This is the last piece of a prosthetic index finger, the one that pinches. Datum: its pin's axis along x; z runs to the tip, −y is the pad's side.

The piece behind it ends in a nose 6.2 wide, radius 3.8, with a running hole for a 2 mm pin, 10 long. The tip must give 10° backward and come back. The nose piece stops it both ways: at rest on a heel, whose face lies at z = −1.5 and reaches to y = −6.2 on the pad's side, and after 10° on its back, a flat 5.8 from the pin's axis that slopes by the same 10°. A spring, 3.4 mm in diameter, stands in the nose piece at z = −8.5 and pushes toward +y with 3 N when its end is at y = 5.8. Farther back, the finger's first piece has a fork outside x = ±4.7, whose corners reach about 7 mm from its own joint. That joint lies at y = −2.4, z = −17.1 with the tip at rest, and at y = 0.6, z = −17.3 once the tip has given its 10°.

In the pinch, a 10 mm pen lies along x. Its surface is at y = −11, z = 26, and the contact plane leans 4° toward the pad's side at the tip. An 8 mm silicone pad, 1.5 thick, must meet it. Force: 14 N at stall. Five a year.

The tip is a small lever: the pad lies 26 mm ahead of the pin, the spring 8.5 mm behind it. 3 N at the spring lets the pad give at about 3 × 8.5 / 26 = 1 N, so it settles flat on the pen before the real squeeze.

For that the tip has a tail that lies over the nose piece, with its underside at y = 5.8. After 10° the tail lands on the nose piece and takes the load: 14 × 26 / 12, about 30 N. It is some 3 mm thick, and the fork's cheeks stiffen it.

The slot is 6.7 wide, which gives 0.25 a side, and the tip is 10.8 over its flat flanks, so each cheek is 2 mm. The pin is pressed into both. Behind, the cheeks are hollowed to a 7.5 mm radius to clear the first piece's fork.

A flat faces the pen, with a seat 1 mm deep that leaves the silicone 0.5 proud. Printed in resin, tip up; the fork is reamed in one pass.

CAD program (CadQuery, mm):

```python
"""Index finger tip."""

import math
import cadquery as cq

INDEX_POSE = 38
GAP = 0.25                                  # between printed faces that slide
PIN_PRESS = 1.97
PIN_ACCESS = 2.4
KNUCKLE_Y = -7
ROOT_L = 30
ROOT_R = 7.5
TONGUE_HALF = 4.45
INDEX_OPEN = -9
INDEX_LINK = ((7.5, 102), (7.3, -148), INDEX_OPEN)       # radius and angle from the knuckle and from the middle joint; that joint's angle with the finger straight
INDEX_KNUCKLE = (-26.5, KNUCKLE_Y, 123)
MIDDLE_L = 17.3
MIDDLE_SET = -INDEX_OPEN
MIDDLE_NOSE = 3.8
MIDDLE_HALF = 3.1
TIP_ROWS = [(-13.4, -2.6, 2.6, 3, 7.2, 2.2), (-12, -4.7, 4.7, 0.8, 8.6, 2.8), (-9, -5.6, 5.6, -0.6, 9.2, 3.4), (-6, -5.8, 5.8, -3, 8.2, 3.5), (-2, -5.8, 5.8, -6.4, 6.6, 3.5), (3, -5.8, 5.8, -6.4, 5, 3.5),
            (11, -5.6, 5.6, -6.4, 3.2, 2.8), (19, -5.8, 5.8, -9.8, 0.4, 2.6), (26, -5.6, 5.6, -12.6, -4.2, 2.5), (29.5, -4.4, 4.4, -12.8, -7, 2.3), (31.4, -1.8, 1.8, -11.8, -9.4, 2)]
TIP_WIDTH = 10.8                            # over its flat flanks
TIP_SET = 8
TIP_HEEL_Z = -1.5
TAIL_Y = 5.8
GRIP_D, GRIP_T, GRIP_SEAT = 8, 1.5, 1       # silicone pads, sunk into the two faces that pinch
PEN_D = 10
PEN_AT = (-69, 136.3)
FAR = 200


def turn(r, angle, about=(0, 0)):
    """The point (y, z) that lies r from about, turned from z toward the palm."""
    return about[0] - r * math.sin(math.radians(angle)), about[1] + r * math.cos(math.radians(angle))


def link_length(linkage):
    anchor, pin, straight = linkage
    return math.dist(turn(*anchor), turned(pin, straight, (0, ROOT_L)))


def turned(polar, angle, about=(0, 0)):
    return turn(polar[0], polar[1] + angle, about)


def coupled(flex, linkage):
    """The angle of a middle joint at that flexion of its knuckle."""
    anchor, (r, phase), _ = linkage
    y, z = turned(anchor, -flex, (0, -ROOT_L))
    reach = math.hypot(y, z)
    spread = math.degrees(math.acos((r * r + reach * reach - link_length(linkage) ** 2) / (2 * r * reach)))
    return (math.degrees(math.atan2(-y, z)) - math.copysign(spread, phase) - phase + 180) % 360 - 180


INDEX_CURL = coupled(INDEX_POSE, INDEX_LINK)


def rod(at, d, span):
    """A cylinder along x, between two values."""
    return cq.Workplane("YZ", origin=(span[0], *at)).circle(d / 2).extrude(span[1] - span[0])


def lead_in(at, d, mouth, inward, size=0.3):
    """A chamfer on the mouth of a hole."""
    return cq.Workplane(obj=cq.Solid.makeCone(d / 2 + size, d / 2 - size, 2 * size, cq.Vector(mouth, *at), cq.Vector(inward, 0, 0)))


def section(z, x0, x1, y0, y1, n):
    """The outline across z. n: 2 an ellipse, 4 nearly square."""
    x, half, mid, edges = (x0 + x1) / 2, (x1 - x0) / 2, (y0 + y1) / 2, []
    for high in (y1 - mid, y0 - mid):
        turns = [k * math.pi / 400 for k in range(401)]
        fine = [cq.Vector(x + half * math.copysign(abs(math.cos(t)) ** (2 / n), math.cos(t)), mid + high * round(math.sin(t), 12) ** (2 / n), z) for t in turns]
        run = [0]
        for a, b in zip(fine, fine[1:]):
            run.append(run[-1] + (b - a).Length)
        points = [fine[0]]
        for k in range(1, 12):
            s = run[-1] * k / 12
            i = sum(r <= s for r in run) - 1
            points.append(fine[i] + (fine[i + 1] - fine[i]) * ((s - run[i]) / (run[i + 1] - run[i])))
        points.append(fine[-1])
        ways = [cq.Vector(0, math.copysign(run[-1] / 12, way * high), 0) for way in (1, -1)]
        edges.append(cq.Edge.makeSpline(points, tangents=ways, parameters=[float(k) for k in range(13)], scale=False))
    return cq.Wire.assembleEdges(edges)


def even(rows, count=22):
    """Rows at even steps, on curves that pass through the given ones and never overshoot them."""
    steps = [math.hypot(b[0] - a[0], max(abs(v - u) for u, v in zip(a[1:5], b[1:5]))) for a, b in zip(rows, rows[1:])]
    rates = [[(v - u) / h for u, v in zip(a, b)] for a, b, h in zip(rows, rows[1:], steps)]
    slopes = [rates[0], *([2 * p * q / (p + q) if p * q > 0 else 0 for p, q in zip(a, b)] for a, b in zip(rates, rates[1:])), rates[-1]]
    for i in range(count):
        s, k = i * sum(steps) / (count - 1), 0
        while k < len(steps) - 1 and s > steps[k]:
            s, k = s - steps[k], k + 1
        t, h = s / steps[k], steps[k]
        yield [a + (b - a) * t * t * (3 - 2 * t) + h * t * (1 - t) * ((1 - t) * p - t * q) for a, b, p, q in zip(rows[k], rows[k + 1], slopes[k], slopes[k + 1])]


def body(rows):
    """A smooth solid along z through rows."""
    return cq.Workplane(obj=cq.Solid.makeLoft([section(*row) for row in even(rows)]))


def joint(at, angle):
    """A place turned about x."""
    return cq.Location(cq.Vector(*at), cq.Vector(1, 0, 0), angle)


def tip_joint():
    """The place of the index's last joint on its middle piece."""
    return joint((0, *turn(MIDDLE_L, MIDDLE_SET)), MIDDLE_SET + TIP_SET)


def grip_place(x, side):
    """The floor of a grip pad's seat, looking at the pen from above (1) or below (-1)."""
    return cq.Plane(origin=(x, PEN_AT[0], PEN_AT[1] + side * (PEN_D / 2 + GRIP_T)), xDir=(1, 0, 0), normal=(0, 0, -side)).location


def pinch_face(place):
    """The flat that meets the pen, with the seat of its pad."""
    floor = cq.Workplane(cq.Plane(place))
    pad = floor.circle((GRIP_D + 0.2) / 2).extrude(GRIP_SEAT)
    return floor.workplane(offset=GRIP_SEAT).rect(2 * FAR, 30).extrude(PEN_D).union(pad)


INDEX_ROOT = joint(INDEX_KNUCKLE, INDEX_POSE)
INDEX_MIDDLE = INDEX_ROOT * joint((0, 0, ROOT_L), INDEX_CURL)
INDEX_TIP = INDEX_MIDDLE * tip_joint()

tip = body(TIP_ROWS).intersect(cq.Workplane("XY").box(TIP_WIDTH, 2 * FAR, 2 * FAR))

# fork and tail
nose = cq.Workplane("YZ").circle(MIDDLE_NOSE + 0.3).extrude(MIDDLE_HALF + GAP, both=True)
tail = (
    cq.Workplane("YZ")
    .polyline([(-20, TIP_HEEL_Z), (-MIDDLE_NOSE - 0.7, TIP_HEEL_Z), (-MIDDLE_NOSE - 0.2, 0.8), (MIDDLE_NOSE + 0.2, 0.8), (TAIL_Y, -6), (TAIL_Y, -20), (-20, -20)])
    .close()
    .extrude(MIDDLE_HALF + GAP, both=True)
)
tip = tip.cut(nose.union(tail))

tip = tip.cut(rod((0, 0), PIN_PRESS, (-FAR, FAR)))
for side in (-1, 1):
    tip = tip.cut(rod((0, -MIDDLE_L), 2 * ROOT_R, (side * TONGUE_HALF, side * 10)))       # clears the root's fork
    tip = tip.cut(rod((0, 0), PIN_ACCESS, (side * 5.2, side * 10)))
    tip = tip.cut(lead_in((0, 0), PIN_PRESS, side * 5.2, -side, 0.2))
tip = tip.cut(pinch_face(INDEX_TIP.inverse * grip_place(INDEX_KNUCKLE[0], 1)))

result = tip
```
